One paw has to serve all four legs of a small walking cat toy, so we need 800,000 a year.

Take the sole as z 0 and the ankle's axis as centre. The ankle comes down as a 13 × 15 mm shoulder (15 along the cat) that stops 14 mm above the sole. Below the shoulder a tenon of 11 × 12.3 mm reaches down another 10.6 mm. Its front and rear flanks are sprung and carry barbs, 13.8 mm across, whose catching faces lie 7.6 mm below the shoulder. The paw is pushed on once and must not come off in a child's hand.

The legs swing up to 22° forward and 13° back, and the paw swings with them on hard floors. A child may push it fore or aft with 20 N. There is room for 19 mm on the outer side of the ankle's axis. It should show toes.

The leg enters from above and the sole isn't seen, so this is an ABS cup, open below and moulded upright. The cavity forms the toes and the ankle's socket. The core forms the hollow and the inside of the sleeve. No slide is needed, and the 1.6 mm wall follows the rounded lobes outside.

The shoulder sits in a socket of 13.5 × 15.6 mm, with 0.3 mm of play at front and rear. Under it a sleeve, 11.2 × 12.5 mm inside, runs down 7.5 mm. The tenon has only 0.1 mm a side there, so it takes the 20 N push first, at its root, where the sleeve is narrowest and the flanks can't spring. The barbs have to squeeze through it, then spring out 0.1 mm below its end and catch. The sleeve widens slightly downward, so the core can draw.

The tenon's tip stays 3.4 mm above the floor. Behind the ankle the sole rises at 12°, which gives the heel room for the first 12° of the forward swing. From there to 22° the paw stands on the heel's rear edge. The paw is about 25 mm wide and 27 mm long, enough to stand on.

CAD program (CadQuery, mm):

```python
"""Paw. The sole is z 0 and y points to the cat's tail; the ankle's axis stands at y 4.5, not at the origin."""

import math
from itertools import accumulate
import cadquery as cq

LEG_WALL = 1.6
SKIN_DRAFT = 1.5  # degrees: sculpted faces
ANKLE_SIZE = (13, 15)
TENON_SIZE = (11, 12.8)
PAW_LOBES = [(0, -4.2, 6.4, 8.6, 2.2, 11.6, 2.8), (5.7, -2.4, 6.9, 9, 2.2, 11, 2.8), (-5.7, -2.4, 6.9, 9, 2.2, 11, 2.8), (0, 1, 9, 10.4, 2.5, 18.8, 2.9),
             (6.7, 5.2, 5.8, 7.2, 2.3, 17.2, 3), (-6.7, 5.2, 5.8, 7.2, 2.3, 17.2, 3), (0, 5, 9.7, 9.6, 4, 16, 5.5)]
PAW_ANKLE_Y, PAW_SEAT, PAW_SLEEVE = 4.5, 14, 7.5
PAW_HEEL = (7, 12)  # the sole rises behind this y, by this angle


def tan(degrees):
    return math.tan(math.radians(degrees))


def polar(radius, degrees):
    return radius * math.cos(math.radians(degrees)), radius * math.sin(math.radians(degrees))


def slab(length, width, start, end, draft):
    """A block about the ankle's axis that widens by its draft from start to end."""
    grow = 2 * abs(end - start) * tan(draft)
    return (
        cq.Workplane("XY", origin=(0, PAW_ANKLE_Y, start))
        .rect(length, width)
        .workplane(offset=end - start)
        .rect(length + grow, width + grow)
        .loft(ruled=True)
    )


def pillow(points, height, full, crown, steps=13):
    """A smooth body that rises from an outline to a crown, with draft; it starts just behind the plane."""
    cu, cv, flat_u, flat_v = crown
    base = [cq.Vector(u, v, 0) for u, v in points]
    top = [cq.Vector(cu + flat_u * (p.x - cu), cv + flat_v * (p.y - cv), 0) for p in base]
    runs = [(p - q).Length for p, q in zip(base, top)]
    knots = [0, *accumulate((q - p).Length for p, q in zip(base, base[1:] + base[:1]))]
    rings = []
    for k in range(-1, steps + 1):
        out, up = polar(1, 90 * k / steps)
        up /= (abs(out) ** full + abs(up) ** full) ** (1 / full)
        rise = min(max(up, 0), 1)
        spread = (1 - rise ** full) ** (1 / full)
        ring = [
            q + (p - q) * (spread * (1 - tan(SKIN_DRAFT) * height * up / r)) + cq.Vector(0, 0, height * up)
            for p, q, r in zip(base, top, runs)
        ]
        rings.append(cq.Wire.assembleEdges([cq.Edge.makeSpline(ring, periodic=True, parameters=knots)]))
    return cq.Solid.makeLoft(rings)


def paw_body(inset=0):
    body = cq.Workplane("XY")
    ways = [polar(1, 105 + 30 * k) for k in range(12)]
    for x, y, wide, long, square, height, full in PAW_LOBES:
        points = [
            (x + (wide - inset) * math.copysign(abs(c) ** (2 / square), c), y + (long - inset) * math.copysign(abs(s) ** (2 / square), s))
            for c, s in ways
        ]
        body = body.union(cq.Workplane(obj=pillow(points, height - inset, full, (x, y, 0.25, 0.25))))
    return body


def paw_under():
    """All that lies under the sole."""
    y, slope = PAW_HEEL
    return (
        cq.Workplane("YZ")
        .polyline([(-40, -30), (40, -30), (40, (40 - y) * tan(slope)), (y, 0), (-40, 0)])
        .close()
        .extrude(40, both=True)
    )


def paw_socket():
    return slab(ANKLE_SIZE[0] + 0.5, ANKLE_SIZE[1] + 0.6, PAW_SEAT, 24, 3)


sleeve = slab(ANKLE_SIZE[0] + 2.4, ANKLE_SIZE[1] + 2.4, PAW_SEAT - PAW_SLEEVE, 24, 2)
tenon_hole = slab(TENON_SIZE[0] + 0.2, TENON_SIZE[1] - 0.3, PAW_SEAT, PAW_SEAT - PAW_SLEEVE - 1, 0.5)

result = (
    paw_body()
    .cut(paw_body(LEG_WALL).cut(sleeve))
    .cut(paw_under())
    .cut(paw_socket())
    .cut(tenon_hole)
)
```
